Behind a stone-working machine's rear wall, the air, water and vacuum gear needs a common mount.

- Datum: the rear face of the frame's rear beam.
- Two level steel arms, 60 mm wide and 500 mm between centres, stand out 270 mm from the beam. Each has M6 threads in its top, 170 and 230 mm from the beam.
- Gear, as width x height x depth in mm: one air unit 90 x 190 x 70; two air valves 44 x 90 x 50; two vacuum pumps 34 x 150 x 40; two separators 100 x 220 x 100; two water valves 50 x 90 x 70. Each has an M5 hole 9 mm above and another 9 mm below its body, and all are screwed on from behind the machine.
- Dry mass 6.2 kg, plus 2 litres of water in the separators.
- Hoses leave to the rear; leave room between them.
- Damp, with the odd leak.
- Quantity: 30 a year.

Everything hangs on one upright face, and the arms offer a level seat, so an L does it: 3 mm DC01 sheet, laser-cut, with a single bend, then powder-coated.

It is 700 mm long. The gear is 546 mm wide in all, so about 150 mm are left for gaps and hoses. The upright is 330 mm high, which takes the 220 mm separators with their fixing tabs and keeps them clear of the foot.

The upright's face stands 58 mm from the beam. The deepest unit then reaches 158 mm, and the first row of M6 bolts, at 170 mm, can still be reached with the gear in place. The foot is 200 mm deep and ends 25 mm behind the second row.

Only the machine's rear is open to a screwdriver, so nobody could hold a nut behind the sheet. I press self-clinching M5 nuts into eighteen 6.4 mm holes, two for each of the nine units. A leaking or worn unit comes off with two screws.

The model, in build123d:

```python
"""Service panel, drawn where it stands in the machine.

y runs to the rear, and the beam's rear face is at y = 1870. z is the height above the floor, and the arms' tops are at z = 400.
"""

from build123d import *

UP = (0, 0, 1)
LEFT = (-1, 0, 0)
REAR = (0, 1, 0)
CUT = Mode.SUBTRACT
HANGING = (Align.CENTER, Align.CENTER, Align.MAX)
CLEARANCE = {3: 3.4, 4: 4.5, 5: 5.5, 6: 6.6, 8: 9, 10: 11}
COUNTERBORE = {4: 8, 5: 9.5, 6: 11, 8: 14.5, 10: 18}
CLINCH_HOLE = 6.4
STOUT = 3
CABINET_Z = (400, 930)
GEAR_Y = 1928
SERVICE_X = (950, 1650)
SERVICE_TOP = 730
ARM_X = (-350, 550, 1050, 1550)
ARM_HOLES_Y = (2040, 2100)


def at_x(x):
    """Sketch plane (y, z); extrudes to the right."""
    return Plane.YZ.offset(x)


def span(size, middle=0):
    return middle - size / 2, middle + size / 2


def outline(plane, corners):
    """A sketch through corners (u, v) or (u, v, radius)."""
    with BuildSketch(plane) as sketch:
        Polygon(*[c[:2] for c in corners], align=None)
        for corner in corners:
            if len(corner) == 3:
                fillet(sketch.vertices().sort_by_distance(corner[:2])[0], corner[2])
    return sketch.sketch


def folded(plane, line, t):
    """The section of a bent sheet that lies to the left of line; inside radii are one thickness."""
    points = [Vector(p) for p in line]
    ways = [(b - a).normalized() for a, b in zip(points, points[1:])]
    near, far = [], []
    for point, a, b in zip(points, [ways[0], *ways], [*ways, ways[-1]]):
        other = point + Vector(-a.Y - b.Y, a.X + b.X) * (t / (1 + a.dot(b)))
        radii = ((), ()) if a is b else ((2 * t,), (t,)) if a.cross(b).Z > 0 else ((t,), (2 * t,))
        near.append((point.X, point.Y, *radii[0]))
        far.append((other.X, other.Y, *radii[1]))
    return outline(plane, near + far[::-1])


def seats(way, points):
    """Where screw heads bear; way points out of the work."""
    return [Location(Plane(p, z_dir=way)) for p in points]


def on(frames, places):
    return [frame * place for frame in frames for place in places]


def frame_at(origin, x, z):
    return Location(Plane(origin, x_dir=x, z_dir=z))


def drill(places, d, depth, start=0):
    with Locations(*on(places, [Pos(0, 0, -start)])):
        Cylinder(d / 2, depth, align=HANGING, mode=CUT)


def clear(places, m, grip, sunk=0):
    """Clearance holes, counterbored by sunk."""
    drill(places, CLEARANCE[m], grip)
    if sunk:
        drill(places, COUNTERBORE[m], sunk, -sunk)


SERVICE_GEAR = {"Air unit": (90, 190, 70, [(1000, 590)]), "Release valve": (44, 90, 50, [(1095, 640)]), "Vacuum valve": (44, 90, 50, [(1475, 640)]),
                "Venturi pump": (34, 150, 40, [(1145, 610), (1190, 610)]), "Separator": (100, 220, 100, [(1270, 585), (1380, 585)]),
                "Water valve": (50, 90, 70, [(1530, 560), (1590, 560)])}


def gear_at(x, z):
    return frame_at((x, GEAR_Y, z), LEFT, REAR)


def tab_screws(height):
    return seats(UP, [(0, y, 3) for y in span(height + 18)])


def gear_screws(gear):
    return [gear_at(*spot) * seat for _, height, _, spots in gear.values() for spot in spots for seat in tab_screws(height)]


ARM_HOLES = seats(UP, [(0, y, CABINET_Z[0] + STOUT) for y in ARM_HOLES_Y])
CABINET_BOLTS, SERVICE_BOLTS = [on([Pos(x, 0, 0) for x in arms], ARM_HOLES) for arms in (ARM_X[:2], ARM_X[2:])]

with BuildPart() as panel:
    extrude(folded(at_x(SERVICE_X[0]), [(GEAR_Y - STOUT, SERVICE_TOP), (GEAR_Y - STOUT, CABINET_Z[0]), (ARM_HOLES_Y[1] + 25, CABINET_Z[0])], STOUT), SERVICE_X[1] - SERVICE_X[0])
    clear(SERVICE_BOLTS, 6, STOUT)
    drill(gear_screws(SERVICE_GEAR), CLINCH_HOLE, 8)

result = panel.part
```
